- Belly of a 45 g folding quadcopter. It carries four swinging arms, the central core and the battery door. Datum: craft centre, z up from the ground.
- Arms: upright pivots on a 50 mm square. Each barrel stands at z 3.7; its bore is 5.3 mm there and 5.2 mm at z 9.4. Higher up, four 0.55 mm leads share the bore.
- Top shell: a boss on each pivot ends at z 16.5 and takes a 1.4 x 12 screw from below.
- Core: 31.4 mm square, standing at z 3.4, with a hollow duct, 4.4 mm wide, from each corner toward the pivot. Two 1.2 mm screws enter the ducts of one diagonal, 25 mm from centre.
- Door: 28.6 mm square, dropped in from above; 2.3 mm hinge pins at y 12.3, z 3; latch 8.2 mm wide, hooking at y −22, z 2.1.
- Rubber feet, 6.4 mm across, under the pivots.
- Folding arms pass above z 6.4, but within 7.4 mm of their pivots they reach down to z 4.9.
- Lift puts 7 mN m on each pivot; drops from 1 m.
- 100,000 a year.

This piece sets the four pivots true to each other, so posts and floor are one ABS moulding. The floor is 0.95 mm thick in a 65 mm dish, with a rib across each side to stiffen it below the folded arms.

Each post is a journal up to z 9.4, with 0.07 mm of radial play in the arm's bore. Above that it necks down to about 3.5 mm across, which leaves 0.8 mm all round for the 0.55 mm leads. The post is hollow. The screw's head seats inside it at z 8.7, so a 12 mm screw reaches 4.2 mm into the top shell's boss.

Four keys, 1.6 mm high, set the core before its screws go in. The battery opening is 29 mm square with a collar down to z 1. The hinge slots and the pocket over the latch's ledge are open upward, so the mould needs no slide and the door drops in; the core then closes the slots.

CAD program (build123d, mm):

```python
"""Lower shell."""

import math
from build123d import *

DRAFT = 0.6
WALL = 0.95  # ABS shells and core
DISC_R = 32.5
PIVOT = 25
PIVOT_R = PIVOT * math.sqrt(2)
CORNERS = {"front right": 45, "front left": 135, "rear left": 225, "rear right": 315}
RIM_Z = 22.9
LOBE = [(7.2, 0), (5.2, 4.9), (0.5, 8.1), (-4.2, 9.5), (-8, 8.8), (-11.2, 5.4), (-12.6, 0)]  # from the pivot, outward and across
RING_R = 5.2
FOOT_R, FOOT_H = 3.2, 1
BELLY_Z, FLOOR_Z, BRIM_Z, BRIM_H = 2.45, 3.4, 4.7, 1.3
FLAT_R = 28
REAR_LOBE = [(7.9, 0), (5.9, 5.2), (1, 8.5), (-4.2, 9.8), (-8, 8.8), (-11.2, 5.4), (-12.6, 0)]
HATCH = 14.5  # half the opening
LATCH_W, LATCH_Y = 8.2, -22
NAIL_W = 4.6  # notch through which a fingernail reaches the latch
HINGE_Y, HINGE_Z, HINGE_PIN_R = 12.3, 3, 1.15
DOOR_Z = 1
CURB, CURB_W = 0.4, 3.6
SLEEVE_R = 3.4
SEAT_Z = 3.7
BORE_R = 2.5
JOURNAL_Z = 19
PIVOT_PLAY = 0.07
WELL_R, HEAD_SEAT_Z, POST_R, POST_Z = 1.45, 8.7, 1.7, 16.5
CORE = 15.9  # half its width
DUCT, DUCT_END, DUCT_TIP = 2.4, 7.8, 4.4  # half width; the slanted end's distances from the pivot
BLEND = 1.5
KEY_X, CORE_SCREW_X = -13.3, -10.4  # from the pivot
WINDOW_W = 9
LATCH_BITE, LEDGE_Z = 0.45, 2.1


def lean(height):
    """What the draft takes off over that height."""
    return height * math.tan(math.radians(DRAFT))


def corner(angle):
    """The frame of a fold pivot: x outward along the open arm, z from the ground."""
    return Rot(0, 0, angle) * Pos(PIVOT_R, 0, 0)


PIVOTS = [corner(angle) for angle in CORNERS.values()]
CORE_LEAN = lean(RIM_Z - FLOOR_Z)
CORE_SCREWS = [pivot * Pos(CORE_SCREW_X, 0, 0) for pivot in PIVOTS[::2]]


def turned(*profile):
    """A solid about z, from (radius, height) corners."""
    with BuildPart() as solid:
        with BuildSketch(Plane.XZ):
            Polygon(*profile, align=None)
        revolve(axis=Axis.Z)
    return solid.part


def bore_radius(z):
    """The drafted bore of an arm's barrel, below its upper journal."""
    return BORE_R + lean(JOURNAL_Z - z)


def block(x0, x1, y0, y1, z0, z1, taper=0):
    """A box with those sides at z0, which narrows toward z1 by the taper."""
    with BuildPart() as solid:
        with BuildSketch(Plane.XY.offset(z0)):
            with Locations(((x0 + x1) / 2, (y0 + y1) / 2)):
                Rectangle(abs(x1 - x0), abs(y1 - y0))
        extrude(amount=z1 - z0, taper=taper)
    return solid.part


def inset(points, amounts):
    """A clockwise outline with each corner moved in by its amount."""
    moved = []
    for k, (point, amount) in enumerate(zip(points, amounts)):
        before, here, after = (Vector(*p[:2]) for p in (points[k - 1], point, points[(k + 1) % len(points)]))
        a, b = (way.normalized().cross(Vector(0, 0, 1)) for way in (here - before, after - here))
        moved.append(here + (a + b) * (amount / (1 + a.dot(b))))
    return moved


def lobe_section(place, wall=0.0, roundness=0.0, radius=RING_R, half=LOBE):
    """A lobe's egg-shaped outline, blended toward a circle about the pivot."""
    egg = [(u, -v) for u, v in half] + half[-2:0:-1]
    points = [p + (p.normalized() * radius - p) * roundness for p in inset(egg, [wall] * len(egg))]
    return Wire([Edge.make_spline(points, periodic=True, parameters=list(range(len(points) + 1)))]).moved(place)


def dish(wall):
    """The lower shell's round dish with its four bowls; with a wall, the room inside it."""
    floor, top, edge = BELLY_Z + wall, BRIM_Z + 1 + wall, (DISC_R - 0.9 * wall, BRIM_Z - BRIM_H + 0.85 * wall)
    with BuildPart() as solid:
        with BuildSketch(Plane.XZ):
            with BuildLine():
                Polyline(edge, (edge[0] + 0.05, top), (0, top), (0, floor), (FLAT_R, floor))
                TangentArc((FLAT_R, floor), edge, tangent=(1, 0))
            make_face()
        revolve(axis=Axis.Z)
        for places, half in ((PIVOTS[:2], LOBE), (PIVOTS[2:], REAR_LOBE)):
            with Locations(*places):
                add(Solid.make_loft([lobe_section(Pos(0, 0, top + 0.5), 0.9 * wall, half=half), lobe_section(Pos(0, 0, edge[1] + 0.1), 0.9 * wall + 0.06, half=half),
                                     lobe_section(Pos(0, 0, floor - 0.1), 0, 1, RING_R + 0.2 - 0.6 * wall)], ruled=True))
    return solid.part


def hatch(margin, z0, z1):
    """The battery opening with the bay of its latch, grown by the margin."""
    with BuildPart() as solid:
        with BuildSketch(Plane.XY.offset(z0)) as plan:
            Rectangle(2 * (HATCH + margin), 2 * (HATCH + margin))
            with Locations((0, LATCH_Y - margin)):
                Rectangle(LATCH_W + 0.8 + 2 * margin, 10, align=(Align.CENTER, Align.MIN))
            fillet(plan.vertices(), 0.4)
        extrude(amount=z1 - z0)
    return solid.part


def floor_rib(start, high):
    with BuildPart() as rib:
        for x, foot, top in ((start, FLOOR_Z - 0.6, high), (DISC_R - 0.8, FLOOR_Z + 0.1, BRIM_Z - 0.1)):
            with BuildSketch(Plane.YZ.offset(x)):
                root = 0.3 + 0.36 * (top - foot)
                Polygon((-root, foot), (root, foot), (0.3, top), (-0.3, top), align=None)
        loft()
    return rib.part


def curb():
    """A low sloping bead round the core's foot, which also leads the core in; it fades out along the ducts and is open at the latch."""
    def level(z, out):
        out -= CORE_LEAN
        return Pos(0, 0, z) * core_plan(CORE + out, DUCT + out, DUCT_END - 0.41 * out, DUCT_TIP - out, BLEND)

    with BuildPart() as bead:
        loft([level(FLOOR_Z - CURB / 2, CURB_W), level(FLOOR_Z + CURB, 0.5)])
        loft([level(FLOOR_Z - CURB / 2, -0.08), level(FLOOR_Z + CURB, 0.35)], mode=Mode.SUBTRACT)
        add(turned((0, FLOOR_Z - CURB), (DISC_R, FLOOR_Z - CURB), (CORE, FLOOR_Z + 2 * CURB), (0, FLOOR_Z + 2 * CURB)), mode=Mode.INTERSECT)
        add(block(-WINDOW_W / 2, WINDOW_W / 2, LATCH_Y, 0, 0, BRIM_Z), mode=Mode.SUBTRACT)
    return bead.part


def core_plan(half, duct, end, tip, blend=0):
    """A square with a duct toward each pivot. A duct's end slants like the folded arm that rests on it."""
    root = half * math.sqrt(2) - duct
    corners = [(root, -duct), (PIVOT_R - tip, -duct), (PIVOT_R - tip, duct - end + tip), (PIVOT_R - end, duct), (root, duct)]
    with BuildSketch() as plan:
        Polygon(*[Vector(*p).rotate(Axis.Z, angle) for angle in CORNERS.values() for p in corners], align=None)
        if blend:
            fillet(plan.vertices().sort_by_distance((0, 0, 0))[:8], blend)
    return plan.sketch


with BuildPart() as shell:
    add(dish(0))
    split(bisect_by=Plane.XY.offset(BRIM_Z), keep=Keep.BOTTOM)
    add(dish(WALL), mode=Mode.SUBTRACT)
    # Pivot posts: a seat and a journal for the arm, hollow for the screw
    with Locations(*PIVOTS):
        add(turned((0, FOOT_H), (4.2, FOOT_H), (4.9, BELLY_Z), (SLEEVE_R - 0.2, BELLY_Z), (SLEEVE_R - 0.2, SEAT_Z), *[(bore_radius(z) - PIVOT_PLAY, z) for z in (SEAT_Z, 9.4)],
                   (BORE_R - 0.3, 9.7), (POST_R + 0.07, 9.7), (POST_R, POST_Z - 0.6), (POST_R - 0.4, POST_Z), (0, POST_Z)))
        add(turned((0, FOOT_H), (FOOT_R - 0.12, FOOT_H), (FOOT_R - 0.12, BELLY_Z - 0.1), (WELL_R + 0.08, BELLY_Z - 0.1), (WELL_R, HEAD_SEAT_Z), (0.83, HEAD_SEAT_Z), (0.74, POST_Z), (0, POST_Z)), mode=Mode.SUBTRACT)
    # Four keys that set the core, and holes for its two screws
    with Locations(*[pivot * Pos(KEY_X, 0, 0) for pivot in PIVOTS]):
        add(block(-0.55, 0.55, -1.2, 1.2, FLOOR_Z - 0.05, FLOOR_Z + 1.6, 2))
    with Locations(*[place * Pos(0, 0, FLOOR_Z) for place in CORE_SCREWS]):
        Cylinder(0.75, 3, mode=Mode.SUBTRACT)
    # A blend at the foot of the core's walls, and two lips behind the latch
    add(curb())
    for side in (-1, 1):
        with BuildSketch(Plane.YZ.offset(side * 1.3)):
            Polygon((LATCH_Y - 0.8, FLOOR_Z - 0.05), (LATCH_Y - 1, FLOOR_Z + 0.3), (LATCH_Y - 3, FLOOR_Z - 0.05), align=None)
        extrude(amount=side * (LATCH_W / 2 - 1.1), dir=(1, 0, 0))
    # A rib across the floor on each side, below the folded arms
    for angle, start, high in ((0, CORE - 0.1, 5.3), (90, CORE - 0.1, 5.3), (180, CORE - 0.1, 5.3), (270, 0.9 - LATCH_Y, 4)):
        with Locations(Rot(0, 0, angle)):
            add(floor_rib(start, high))
    # Battery opening with its collar, a ledge for the door's latch and notches for a fingernail, its pins and its gate mark
    add(hatch(WALL + 0.6, DOOR_Z, BELLY_Z + 0.1))
    add(block(-HATCH - 1 - WALL, HATCH + 1 + WALL, HINGE_Y - 2.2, HINGE_Y + 2.2, DOOR_Z, BELLY_Z + 0.1))
    add(hatch(0, 0, FLOOR_Z + 0.05), mode=Mode.SUBTRACT)
    add(block(-LATCH_W / 2 - 0.2, LATCH_W / 2 + 0.2, LATCH_Y - LATCH_BITE - 0.2, LATCH_Y + 0.5, LEDGE_Z, FLOOR_Z + 0.05), mode=Mode.SUBTRACT)
    add(block(-NAIL_W / 2, NAIL_W / 2, LATCH_Y - 2, LATCH_Y + 0.5, 0, BELLY_Z, DRAFT), mode=Mode.SUBTRACT)
    add(block(-HATCH - 1, HATCH + 1, HINGE_Y - HINGE_PIN_R - 0.1, HINGE_Y + HINGE_PIN_R + 0.1, HINGE_Z - HINGE_PIN_R - 0.05, FLOOR_Z + 0.05), mode=Mode.SUBTRACT)
    add(block(-2.2, 2.2, HATCH - 0.1, HATCH + 0.6, LEDGE_Z, FLOOR_Z + 0.05), mode=Mode.SUBTRACT)

result = shell.part
```
